The blower in a robot vacuum's bin draws air down through a hole in the pan above it. Seal that joint, so that it does not suck its own exhaust back in.

- Blower: flat top, 60 mm across, with an inlet of 28 mm in its middle.
- Pan: flat underside 2.7 mm above the blower's top, with a 28 mm hole on the same axis.
- The blower stands on soft rubber and shakes a little at 15,000 rpm. The pan is a large, thin moulding that would sound like a drum if it were driven.
- Pressure across the joint: 1,000 Pa.

The seal goes onto the blower first, then the pan is lowered onto it and screwed down. 150,000 a year.

Soft closed-cell foam suits both demands: it closes the joint and passes little of the blower's shake to the pan. Open-cell foam, squeezed so little, would let air through the ring itself.

The ring is 4 mm thick in a gap of 2.7. It is squeezed by 1.3 mm, or a third, which leaves it in contact when the blower settles on its rubber or the pan bows. A stiffer or much thicker ring would press the blower down and tie it to the pan.

The inside is 28 mm, flush with both holes, so the inlet is not narrowed. The outside is 38 mm. A width of 5 mm exceeds the ring's height, so it does not fold over when the pan comes down. It is cut with a plain die from sheet with an adhesive back. The blower's flat top has nothing to centre the ring, so it is stuck down in line with the inlet before the pan is fitted.

CAD program (FreeCAD, mm):

```python
"""Blower seal."""

import FreeCAD as App
import Part
from FreeCAD import Vector

BLOWER_EYE = 28

seal = Part.makeCylinder(BLOWER_EYE / 2 + 5, 4).cut(Part.makeCylinder(BLOWER_EYE / 2, 4))

result = seal
Part.show(result)
```
